A toy robot is charged through the back of its pelvis. This rear half holds the charging socket and closes the hip and waist joints. All positions are from the hip axis at the robot's middle.

1. The front half meets it on the upright plane through the axis. Its two screw posts, 4.6 mm across, stand 0.7 mm past that plane, 13 mm below and 7.5 mm above the axis. They take 2.3 x 16 mm screws, which need 6 mm of thread that starts 7 mm inside the front half. A lip 0.7 mm high runs round its edge, 1.15 mm inside the outer skin.
2. The USB-C socket has a body 11 x 5 x 15 mm and a nose 8.9 x 3.2 mm that stands out 2.2 mm. It is centred 6 mm below the axis, and its inner end lies on the joint plane, where the front half backs it.
3. Hip journals 16.2 mm across, on a common 3 mm steel pin, enter from both sides, between faces 36.2 mm apart, with rubber rings 12.6 mm from the middle. Each has a 19 mm flange that holds it in, 11.2 mm from the middle, and two stop lugs, 24.2 mm across. It turns 15 degrees each way from a thigh that leans 20 degrees forward.
4. The torso floor, 18 mm up, has a 16.4 mm bore to turn in. Six 0.8 mm wires pass through it. Above it the torso squeezes a 14 x 1.5 mm rubber ring, 23.4 mm up, and notches in the floor let the waist turn 20 degrees each way.
5. Loads: 2.8 N m at a hip, 2.6 N m at the waist.

Quantity: 100,000 a year.

The socket decides the layout. Its 15 mm body starts at the joint plane, so a pocket with walls about 1.2 mm thick holds it sideways and the back skin stops it 15 mm behind the axis. The skin there is about 2.2 mm thick, which brings the socket's nose flush. The mouth is 9.2 x 3.5 mm, leaving 0.15 mm each side. Plug forces pass into the skin when pulling and into the front half when pushing.

The part is injection-moulded ABS with 2 mm walls, drawn straight off the joint plane. A rebate 0.8 mm deep takes the front's lip. Two 7.2 mm tubes start 1 mm behind the plane, 0.3 mm clear of the front posts, so the seam closes first. Their screw heads seat 2.8 mm behind the plane, so a 16 mm screw reaches 13.2 mm into the front and gets 6.2 mm of thread.

Thin ribs with half bores of 16.4 mm squeeze the hip rings and run from floor to roof to carry the 2.8 N m. Notches in the side walls stop the hips' lugs. The roof carries the rear half of the hollow waist spigot.

CAD program (FreeCAD, mm):

```python
"""Pelvis back. X runs across and Y up from the ground; the hip axis is at Y = 150, Z = 0, and the rear is toward -Z."""

import math
import FreeCAD as App
import Part
from FreeCAD import Vector

WAIST_Z = 168
HIP_Z = 150
PELVIS_X = 18
THIGH_LEAN = 20
RANGE = dict(hip=(-15, 15))
SIDES = {1: "left", -1: "right"}
WALL = 2
RIB = 1
RIB_DRAFT = 0.5
LIP, REBATE_INSET = 0.7, 1.05  # stepped seam
CLEAR_D = 2.6
WELL_D = 4.8
TUBE_D, POST_OUT, WELL_FLOOR = 7.2, 1, 1.8  # screw bosses; a tube starts POST_OUT past the parting
PLAY = 0.1  # on the radius of every moulded journal
GLAND = 1.2
GROOVE = 2
BIG_RING = 14
CRADLE = (4.2, 6.6)
FLANGE = 1.4
SPINE, FINS = 1.1, dict(hip=(4.3, 8.9))  # a cradle is a thin rib with fins, at these distances from the axis
LUGS = dict(waist=[(-30, 30), (150, 210)], hip=[(-30, 30), (150, 210)])  # stop lugs, in degrees round the spigot
LUG_SIZE = dict(waist=(4, 2.2), hip=(4, 2.2))  # height and length, for 20 N at a palm or sole
PELVIS_DEPTH, PELVIS_FOOT = 18.5, 130
PELVIS_SCREWS, USB_Z, USB_SEAT, USB_MOUTH, USB_BODY = [(0, 137), (0, 157.5)], 144, 15, (9.2, 3.5), (11, 5, 15)  # USB-C
HIP_PIN = (3, 56)
PRESS = 0.03
SIDEWAYS = App.Placement(Vector(0, 0, 0), App.Rotation(Vector(0, 1, 0), -90))  # sketches in (Z, Y), drawn out toward -X


def sin(degrees):
    return math.sin(math.radians(degrees))


def cos(degrees):
    return math.cos(math.radians(degrees))


def tan(degrees):
    return math.tan(math.radians(degrees))


def box(x0, x1, y0, y1, r=0):
    return [(x, y, r) if r else (x, y) for x, y in ((x0, y0), (x1, y0), (x1, y1), (x0, y1))]


def centred(size, x=0, y=0, r=0):
    return box(x - size[0] / 2, x + size[0] / 2, y - size[1] / 2, y + size[1] / 2, r)


def oval(size, x=0, y=0):
    return centred(size, x, y, min(size) / 2)


def sketch(points, inset=0, z=0):
    """A wire through corners (x, y) or (x, y, radius), drawn in by inset."""
    corners = [Vector(p[0], p[1], z) for p in points]
    turn = math.copysign(1, sum(a.cross(b).z for a, b in zip(corners, corners[1:] + corners[:1])))
    runs, edges = [], []
    for point, before, at, after in zip(points, corners[-1:] + corners, corners, corners[1:] + corners[:1]):
        a, b = (at - before).normalize(), (after - at).normalize()
        corner = at + Vector(-a.y - b.y, a.x + b.x, 0) * (turn * inset / (1 + a.dot(b)))
        if len(point) == 2:
            runs.append([corner])
            continue
        r = max(point[2] - inset * turn * math.copysign(1, a.cross(b).z), 0.2)
        half = math.acos(a.dot(b)) / 2
        runs.append([corner - a * (r * math.tan(half)),
                     corner + (b - a).normalize() * (r * (1 / math.cos(half) - 1)),
                     corner + b * (r * math.tan(half))])
    for run, following in zip(runs, runs[1:] + runs[:1]):
        if len(run) > 1:
            edges.append(Part.Arc(*run).toShape())
        if (run[-1] - following[0]).Length > 1e-4:
            edges.append(Part.LineSegment(run[-1], following[0]).toShape())
    return Part.Wire(edges)


def tiers(points, levels):
    """One outline carried through levels of (height, inset)."""
    return Part.makeLoft([sketch(points, inset, z) for z, inset in levels], True, True)


def pad(points, z0, z1, draft=1, inset=0):
    """An extrusion from z0 to z1 that narrows by its draft."""
    if not draft:
        return Part.Face(sketch(points, inset, z0)).extrude(Vector(0, 0, z1 - z0))
    return tiers(points, [(z0, inset), (z1, inset + abs(z1 - z0) * tan(draft))])


def turned(profile, at, along=(0, 0, 1), arc=None, zero=None):
    """A profile of (radius, distance) revolved about an axis; arc: only between two angles, counted from zero toward +Z."""
    at, along, up = Vector(at[0], at[1], 0), Vector(*along), Vector(0, 0, 1)
    if arc:
        zero = Vector(*zero)
        start, about, angle = zero * cos(arc[0]) + up * sin(arc[0]), zero.cross(up), arc[1] - arc[0]
    else:
        start, about, angle = Vector(0, -1, 0) if along.z else Vector(0, 0, -1), along, 360
    points = [at + start * r + along * d for r, d in profile]
    return Part.Face(Part.makePolygon(points + points[:1])).revolve(at, about, angle)


def peg(at, d, z0, z1, draft=RIB_DRAFT):
    """A round boss or hole, d across at z0, that widens by its draft toward z1."""
    return turned([(0, z0), (d / 2, z0), (d / 2 + abs(z1 - z0) * tan(draft), z1), (0, z1)], at)


def rib(x0, x1, y0, y1, z0=0):
    """A rib that stands from the wall up to z0."""
    return pad(box(x0, x1, y0, y1), z0, 34, -RIB_DRAFT)


def floor(inset):
    """Where a half body is cut off: rooms reach a little past the parting."""
    return -0.2 if inset else 0


def screw_well(at):
    """The well for a screw's head."""
    head = POST_OUT + WELL_FLOOR
    return turned([(0, -1), (CLEAR_D / 2, -1), (CLEAR_D / 2, head), (WELL_D / 2, head),
                   (WELL_D / 2 + 34 * tan(RIB_DRAFT), head + 34), (0, head + 34)], at)


def journal_r(ring):
    return ring / 2 + GLAND - PLAY


def spigot(at, along, zero, r, joint, width=FLANGE):
    """The half above the parting of the male side of a swivel: journal, groove for the friction ring, retaining flange and stop lugs."""
    middle, flange, bottom, (height, length) = sum(CRADLE) / 2, CRADLE[1] + 0.2, r + PLAY - GLAND, LUG_SIZE[joint]
    ring = [(r, middle - GROOVE / 2 - 0.05), (bottom, middle - GROOVE / 2), (bottom, middle + GROOVE / 2), (r, middle + GROOVE / 2 + 0.05)]
    parts = [turned([(0, -0.8), (r, -0.8), *ring, (r, flange), (r + FLANGE, flange + 0.07), (r + FLANGE, flange + width - 0.3),
                     (r + FLANGE - 0.3, flange + width - 0.07), (0, flange + width + 0.2)], at, along, (0, 180), zero)]
    for start, end in LUGS[joint]:
        parts.append(turned([(r - 0.5, -0.8), (r + height, -0.8), (r + height, length - 0.3), (r - 0.5, length)],
                            at, along, (max(start, 0), min(end, 180)), zero))
    return parts


def cradle(s, reach, joint, end=CRADLE[1] - 0.1):
    """The thin rib that squeezes a spigot's ring, and the fins that tie it to the wall and take the flange's thrust."""
    parts = [pad(centred((SPINE, 2 * reach), s * (PELVIS_X - sum(CRADLE) / 2), HIP_Z), 0, 34, -RIB_DRAFT)]
    x0, x1 = sorted((s * (PELVIS_X - WALL / 2), s * (PELVIS_X - end)))
    for fin in FINS[joint]:
        for y in (HIP_Z - fin, HIP_Z + fin):
            parts.append(rib(x0, x1, y - RIB / 2, y + RIB / 2, 0.1))
    return parts


def wire_way(at, along, journal, start=-3):
    return turned([(0, start), (journal - 2.5, start), (journal - 2.5, 10), (0, 10.5)], at, along)


def seat(at, along, zero, r, joint, turn=0):
    """The female side of a swivel, as a cutter: the bore, and the notches whose ends stop the lugs."""
    outer, length = r + LUG_SIZE[joint][0] + PLAY, LUG_SIZE[joint][1]
    parts = [turned([(0, -3), (r + PLAY, -1.2), (r + PLAY, CRADLE[1] + 0.8), (0, CRADLE[1] + 0.8)], at, along)]
    for lug in LUGS[joint]:
        parts.append(turned([(r - 1, -1.8), (outer, -0.7), (outer, length + 0.4), (r - 1, length + 0.8)],
                            at, along, [a + b + turn for a, b in zip(lug, RANGE[joint])], zero))
    return parts[0].multiFuse(parts[1:])


WAIST_R = journal_r(BIG_RING)
TOP = WAIST_Z - 0.1
OUTLINE = [(-PELVIS_X, PELVIS_FOOT, 8), (PELVIS_X, PELVIS_FOOT, 8), (PELVIS_X, TOP, 2.3), (-PELVIS_X, TOP, 2.3)]


def pelvis_body(inset=0):
    depth = PELVIS_DEPTH
    pelvis = tiers(OUTLINE, [(floor(inset), inset), (depth - 2.5 - 0.4 * inset, inset + 0.45), (depth + 1, 3.4 + 1.3 * inset)])
    side = pad([(-5, PELVIS_FOOT - 1), (depth - 2.2, PELVIS_FOOT - 1, 9), (depth + 0.3, TOP + 0.9, 9.5), (-5, TOP + 0.9)], -30, 30, 0, inset)
    pelvis = pelvis.common(side.transformed(SIDEWAYS.toMatrix()))
    if not inset:
        pelvis = pelvis.multiFuse(spigot((0, WAIST_Z), (0, 1, 0), (1, 0, 0), WAIST_R, "waist")).removeSplitter()
    return pelvis


# The half is drawn toward +Z and turned over at the end
socket = centred(USB_BODY, 0, USB_Z)
fittings = [peg(at, TUBE_D, POST_OUT, 34) for at in PELVIS_SCREWS]
# The middle ribs of both halves close on the hips' pin
fittings.append(rib(-SPINE / 2, SPINE / 2, USB_Z + USB_BODY[1] / 2 + 0.4, PELVIS_SCREWS[1][1], PLAY))
for s in SIDES:
    fittings += cradle(s, HIP_Z - PELVIS_FOOT, "hip")  # from floor to roof
fittings.append(pad(socket, 9, 20, -RIB_DRAFT, -1.3))
fittings = fittings[0].multiFuse(fittings[1:])
fittings = fittings.cut(pad(socket, USB_SEAT, 8, -RIB_DRAFT, -PLAY))

room = pelvis_body(WALL).fuse(pad(OUTLINE, floor(WALL), floor(WALL) - 2 * POST_OUT, 0, WALL))
room = room.cut(fittings)
rebate = pad(OUTLINE, floor(REBATE_INSET), LIP + PLAY, 0, REBATE_INSET)
half = pelvis_body().cut(rebate).cut(room)

for s in SIDES:
    half = half.cut(seat((s * PELVIS_X, HIP_Z), (-s, 0, 0), (0, -1, 0), WAIST_R, "hip", -THIGH_LEAN))
half = half.cut(wire_way((0, WAIST_Z), (0, 1, 0), WAIST_R - 0.7))  # leaves a full wall under the ring's groove
half = half.cut(turned(box(0, (HIP_PIN[0] - PRESS) / 2, -2, 2), (0, HIP_Z), (1, 0, 0)))
for at in PELVIS_SCREWS:
    half = half.cut(screw_well(at))
half = half.cut(pad(oval(USB_MOUTH, 0, USB_Z), USB_SEAT - 0.5, 20, -1))  # USB-C

result = half.removeSplitter().mirror(Vector(0, 0, 0), Vector(0, 0, 1))
Part.show(result)
```
